Joining the rocking frame of a pipe wrench to its handle, this pin carries 13.4 kN in double shear while the handle swings through 12° on it. It passes through 10 mm reamed holes in two cheeks, 24 mm over their outer faces and 13 mm apart inside, with the 12 mm thick handle, reamed to the same 10 mm, between them; measured from the near cheek's outer face, the far hole ends 24 mm away in a 90° countersink 12 mm across, and the cheeks are flat to a radius of 7.5 mm round the holes. It must never work loose on wet building sites, nor pinch the cheeks together, and it need not come out again. The yearly number is 20,000.

A thread could unscrew under the rocking, so the pin has a head at one end and is spread into the countersink at the other. Its end grows from 9.9 to 12 mm, or 21 %, which calls for a soft steel: C10C, cold headed from wire. The end is hollow, so light riveting is enough and the cheeks are not squeezed.

A soft pin has to be thick. At 9.9 mm the shear is 13,400 / (2 × 77) = 87 MPa. Bending is closer: 42 N m on 95 mm³ gives 440 MPa if the load is spread evenly, above the steel's yield of 280 to 350. The load gathers near the cheeks' inner edges, and I estimate 330 MPa, to be tested.

The hexagon is 11 mm across flats and 4 mm high. It covers the hole by only 0.5 mm at the flats, and just keeps the pin in.

The model, in CadQuery:

```python
"""Pivot bolt."""

import cadquery as cq
from math import cos, radians, tan

FRAME_T = 24
BOLT_AF = 11
BOLT_HEAD = 4
HEX_CHAMFER = 30
PIVOT_D = 9.9
PIVOT_SINK, PIVOT_RIM = 12, 0.5  # its hollow end is spun over into a countersink of the far cheek, too lightly to pinch the handle
PIVOT_HOLLOW = [(2.75, 1 - FRAME_T), (0, 2 - FRAME_T)]  # the floor of that hollow


def hexagon_bolt(end):
    """The pivot's head on z = 0, and its shank down to the given corners of the end."""
    head = cq.Workplane("XY").polygon(6, BOLT_AF / cos(radians(180 / 6))).extrude(BOLT_HEAD)
    chamfer = (
        cq.Workplane("XZ")
        .polyline([(BOLT_AF / 2, BOLT_HEAD), (BOLT_AF, BOLT_HEAD - BOLT_AF / 2 * tan(radians(HEX_CHAMFER))), (BOLT_AF, BOLT_HEAD)])
        .close()
        .revolve(360, (0, 0, 0), (0, 1, 0))
    )
    shank = (
        cq.Workplane("XZ")
        .polyline([(0, 0), (PIVOT_D / 2, 0), *end, *PIVOT_HOLLOW])
        .close()
        .revolve(360, (0, 0, 0), (0, 1, 0))
    )
    return head.cut(chamfer).union(shank)


r, sink, proud = PIVOT_D / 2, PIVOT_SINK / 2, -FRAME_T - PIVOT_RIM

result = hexagon_bolt([(r, sink - r - FRAME_T), (sink, -FRAME_T), (sink - PIVOT_RIM, proud), (r - PIVOT_RIM, proud)])
```
